Our stepper drives a belt pulley through a coupling of two metal halves, and I need the loose piece between them. It must pass 1.2 N·m at up to 800 rpm while the two shafts stand up to 0.2 mm out of line.

Both halves are 26 mm across, and their faces are 3.3 mm apart. Each has two opposite dogs, 5 mm wide and 2.7 mm high, lying between 17 and 26 mm diameter. The upper pair stands at 90° to the lower. The motor's 6.35 mm shaft passes down through the middle.

The carriage moves 75 mm a turn and has to stop within ±0.1 mm, so play matters. There is no grease here, and dust is unwelcome, as wafers travel above. The housing around the coupling is 29 mm wide. Temperature is 0 to 40 °C; yearly quantity 600.

Offset has to be taken up by sliding, yet without backlash. Acetal slides dry on metal. The disc is laser-cut from 3 mm sheet with stock left in the slots, which are then milled to fit the dogs.

The four slots are 5 mm wide, like the dogs. Play of 0.1 mm at the dogs' mean radius of 10.75 mm would move the belt by 0.1 × 11.9/10.75 = 0.11 mm, more than half of the 0.2 mm band allowed.

Each slot is 6.5 mm deep with 1.4 mm corners. It keeps its full width down to a radius of 7.9 mm, while the dogs' inner corners stand at 8.1 mm. That just allows the 0.2 mm of offset. The 7 mm hole clears the motor's shaft by 0.3 mm.

At 3 mm thick, the disc floats with 0.3 mm between the halves. Each dog presses with 1,200/(2 × 10.75) = 56 N on about 11 mm², or 5 MPa.

CAD program (FreeCAD, mm):

```python
"""Coupling disc. It slides without backlash on both pairs of dogs, and takes up 0.2 of offset between the shafts."""

import FreeCAD as App
import Part
from FreeCAD import Vector

COUPLING_D = 26
DOG_W = 5
SHAFT_ROOM_D = 7
DISC_T = 3
DISC_NOTCH = 6.5
DISC_NOTCH_R = 1.4
Z = Vector(0, 0, 1)

disc = Part.makeCylinder(COUPLING_D / 2, DISC_T)
shaft_room = Part.makeCylinder(SHAFT_ROOM_D / 2, DISC_T)

notch = Part.makeBox(2 * DISC_NOTCH, DOG_W, DISC_T, Vector(COUPLING_D / 2 - DISC_NOTCH, -DOG_W / 2, 0))
upright_edges = [e for e in notch.Edges if e.BoundBox.ZLength > DISC_T / 2]
notch = notch.makeFillet(DISC_NOTCH_R, upright_edges)
notches = [notch.rotated(Vector(0, 0, 0), Z, angle) for angle in (0, 90, 180, 270)]

result = disc.cut([shaft_room] + notches).removeSplitter()
Part.show(result)
```
